For cord of 8.3 to 14 mm, a plug's cord grip needs a removable liner in its fixed saddle, because the opposite jaw stops with its seat 1.5 mm beyond the cord's axis; 200,000 are needed a year. Measured from that axis, the saddle's seat has a 9.25 mm radius with its bottom 8.5 mm out, lies in a saddle 10.2 mm long, and has a window 9.4 mm wide and 3 mm along the cord that opens at a 13.5 mm radius into a free bay, which is open to the plug's outside at 22 mm. The liner must stay clear of the jaw's flat face, 1.5 mm from the axis on the saddle's side, bear a 133 N pull along the cord, and go in and come out from the saddle without damage.

The liner is 4 mm thick at its middle, which brings the closed grip down to 6 mm and so squeezes even 8.3 mm cord. A central rib, 1.5 mm wide and 1 mm high, presses into the jacket.

Nylon lets it snap in. Two prongs, 1 mm thick, pass the window, and each bends 0.35 mm over a free length of about 5.6 mm: 1.5 × 1 × 0.35 / 5.6² = 1.7% strain. Their barbs slope both ways, so a push releases them again.

A stem between the prongs reaches 17.5 mm from the axis and stands 4 mm free in the bay, where a screwdriver can push it. Stem and prongs together resist the pull in shear: 133 / 16.8 mm² = 8 MPa.

The mould parts through the middle of rib, prongs and stem, so the barbs are no undercut.

The model, in CadQuery:

```python
"""Reducer. A liner for thin cord. Its barbs slope both ways: they click through the saddle's window, and for thick cord a push on the stem frees them."""

from math import radians, sqrt, tan
import cadquery as cq

DRAFT, FINE_DRAFT = 1, 0.6
PLAY = 0.2
ROOT_R = 0.6
JAW_X = -1.5
JAW_H = 10
SEAT_R = 9.25
SADDLE_X = -8.5
SADDLE_R = 13.5
LATCH_W, LATCH_H = 9.4, 3  # the saddle's window for the reducer
CATCH_X = -sqrt(SADDLE_R**2 - (LATCH_W / 2) ** 2)
REDUCER_T, REDUCER_R, REDUCER_RIB_H, REDUCER_RIB_W = 4, 7, 1, 1.5
STEM_W, STEM_X, PRONG_T, PRONG_PLAY, BARB_H, BARB_LAND, BARB_L = 4, -17.5, 1, 0.1, 0.45, 0.3, 2


def lean(height, angle=DRAFT):
    return abs(height) * tan(radians(angle))


edge, root = LATCH_W / 2 - PRONG_PLAY, SADDLE_X + REDUCER_T / 2
front = JAW_X - PLAY
half_w = sqrt(SEAT_R**2 - (front - SADDLE_X - SEAT_R) ** 2)
latch_h = LATCH_H / 2 - PRONG_PLAY

liner = (
    cq.Workplane("XY")
    .moveTo(front, half_w)
    .threePointArc((SADDLE_X, 0), (front, -half_w))
    .close()
    .extrude(JAW_H / 2 - PLAY, taper=FINE_DRAFT)
)
prong = (
    cq.Workplane("XY")
    .polyline([
        (root, edge - PRONG_T), (root, edge), (CATCH_X, edge), (CATCH_X - BARB_H, edge + BARB_H), (CATCH_X - BARB_H - BARB_LAND, edge + BARB_H),
        (CATCH_X - BARB_L, edge - PLAY), (CATCH_X - BARB_L, edge - PRONG_T),
    ])
    .close()
    .extrude(latch_h)
)
stem = (
    cq.Workplane("XY", origin=(STEM_X, 0, 0))
    .box(root - STEM_X, STEM_W, latch_h, centered=(False, True, False))
    .edges("|Z and <X")
    .fillet(ROOT_R)
)
# the cord's bore, with a rib at mid-height
bore = (
    cq.Workplane("XZ", origin=(SADDLE_X + REDUCER_T + REDUCER_R, 0, 0))
    .polyline([
        (0, 0),
        (REDUCER_R, 0),
        (REDUCER_R, REDUCER_RIB_W / 2),
        (REDUCER_R + REDUCER_RIB_H, REDUCER_RIB_W / 2),
        (REDUCER_R + REDUCER_RIB_H + lean(JAW_H), REDUCER_RIB_W / 2 + JAW_H),
        (0, REDUCER_RIB_W / 2 + JAW_H),
    ])
    .close()
    .revolve(360, (0, 0, 0), (0, 1, 0))
)
half = liner.union(prong).union(prong.mirror("XZ")).union(stem).cut(bore)

result = half.union(half.mirror("XY"))
```
